A small quadcopter has two parallel circuit-board decks, and posts along their edges hold them apart.

- Distance between the facing sides of the decks: 38 mm, the same as for the other parts that stand between them.
- Each deck is 1.6 mm glass epoxy with a 3.2 mm hole on the post's axis.
- An M3 x 8 screw comes through each deck and is tightened to 0.4 N m, with medium thread locker against the vibration.
- The deck offers a round seat of 9 mm at each hole; wires and the battery pass close by.
- Vibration from rotors at 88 to 150 Hz.
- 210 a year.

The length is given, so the choice is the diameter. An M3 screw at 0.4 N m pulls with about 0.4 / (0.2 x 0.003) = 670 N. On a 5 mm post that leaves 12.6 mm² of metal round the thread, at 53 MPa, which 6061-T6 carries easily. The end face bears on the deck with about 8.6 mm², or 78 MPa, which glass epoxy also stands. Five millimetres is therefore enough, and it keeps well inside the 9 mm seat.

I cut the posts from 5 mm bar, so the outside needs no turning, and face both ends to length. Each end is tapped 8 mm deep. The screw reaches 6.4 mm in, so it never bottoms. The drillings stop short of each other and leave the middle solid. A 0.2 mm chamfer takes the burr off the ends. Red anodising finishes them.

The part in OpenSCAD (millimetres):

```openscad
// Post.

$fn = 96;

DECK_GAP = 38;
POST_D = 5;
POST_THREAD = 8;
CHAMFER = 0.2;
eps = 0.01;

// A tapped blind hole, going up from z = 0, with the point of its drill.
module blind_thread(d, core, thread, drilled) {
    rotate_extrude()
        polygon([
            [0, -eps],
            [d / 2, -eps],
            [d / 2, thread],
            [core / 2, thread],
            [core / 2, drilled],
            [0, drilled + 0.3 * core]
        ]);
}

// A cylinder with both its ends chamfered.
module chamfered_cylinder(d, h, c) {
    rotate_extrude()
        polygon([
            [0, 0],
            [d / 2 - c, 0],
            [d / 2, c],
            [d / 2, h - c],
            [d / 2 - c, h],
            [0, h]
        ]);
}

module post() {
    difference() {
        chamfered_cylinder(POST_D, DECK_GAP, CHAMFER);
        blind_thread(3, 2.5, POST_THREAD, POST_THREAD + 1.5);
        translate([0, 0, DECK_GAP])
            mirror([0, 0, 1])
                blind_thread(3, 2.5, POST_THREAD, POST_THREAD + 1.5);
    }
}

post();
```
